- Holds the exit window of a pulsed 1064 nm laser, as the last piece in the beam's way.
- The window is a plane disc of fused silica, 12 mm across and 2 mm thick. It must sit square to the beam and be protected from touch.
- The beam is parallel and 6 mm across.
- Behind it stands a shutter with a flat face, 30 mm across, and an M16 × 1 thread 7.5 mm deep on the beam's axis. That face is the datum.
- In front, the head's nose leaves a round space 24 mm across and 15 mm long from the datum, then an opening of 14 mm.
- No load but its own weight and the arm's motion.
- It comes off by hand when the window is dirty, once the handpiece that carries shutter and case is unscrewed and drawn back out of the nose.
- Yearly need: 60.

Window, thread and seating face must share one axis, so the case is a turned piece of 6061 aluminium, light at the end of a moving arm.

A spigot with an M16 × 1 thread enters the shutter by 7 mm. A relief 14.4 mm across and 2 mm long lies behind the shoulder, so the thread runs out freely and the shoulder seats flat on the shutter. That face, not the thread, sets the window square.

The body is 20 mm across and 12 mm long. This leaves 2 mm all round in the nose for fitting, and 3 mm in front.

The window is bonded in a 12.1 mm seat, 5 mm deep. Being 2 mm thick, it lies 3 mm behind the rim, clear of a table top and of a passing touch. It rests on a ledge about 1 mm wide round a 10 mm bore, which clears the 6 mm beam by 2 mm on every side.

The part in build123d (millimetres):

```python
"""Lens case."""

import math
from build123d import *

BOND = 0.05
TRAY_END = 7
LENS_THREAD = (16, 1)
LENS_CASE_D = 20
LENS_CASE_L = 12
LENS_D = 12


def chamfered(profile):
    """The points of a half section (r, z); a third number is the chamfer of that corner."""
    points = []
    for before, p, after in zip([profile[-1], *profile], profile, [*profile[1:], profile[0]]):
        if len(p) == 2:
            points.append(p)
        else:
            points += [tuple(u + (v - u) * p[2] / math.dist(p[:2], q[:2]) for u, v in zip(p[:2], q)) for q in (before, after)]
    return points


def turned(profile, mode=Mode.ADD):
    """Revolves a half section about z."""
    with BuildSketch(Plane.XZ) as half:
        Polygon(*chamfered(profile), align=None)
    revolve(half.sketch, Axis.Z, mode=mode)


def lens_case_section():
    d, seat = LENS_THREAD[0], (LENS_D + 2 * BOND) / 2
    return [(d / 2, -TRAY_END, 0.7), (d / 2, -2), (d / 2 - 0.8, -2), (d / 2 - 0.8, 0), (LENS_CASE_D / 2, 0, 0.3), (LENS_CASE_D / 2, LENS_CASE_L, 0.5),
            (seat, LENS_CASE_L, 0.3), (seat, LENS_CASE_L - 5), (5, LENS_CASE_L - 5), (5, -TRAY_END, 0.3)]


profile = lens_case_section()

with BuildPart() as piece:
    turned(profile)

result = piece.part
```
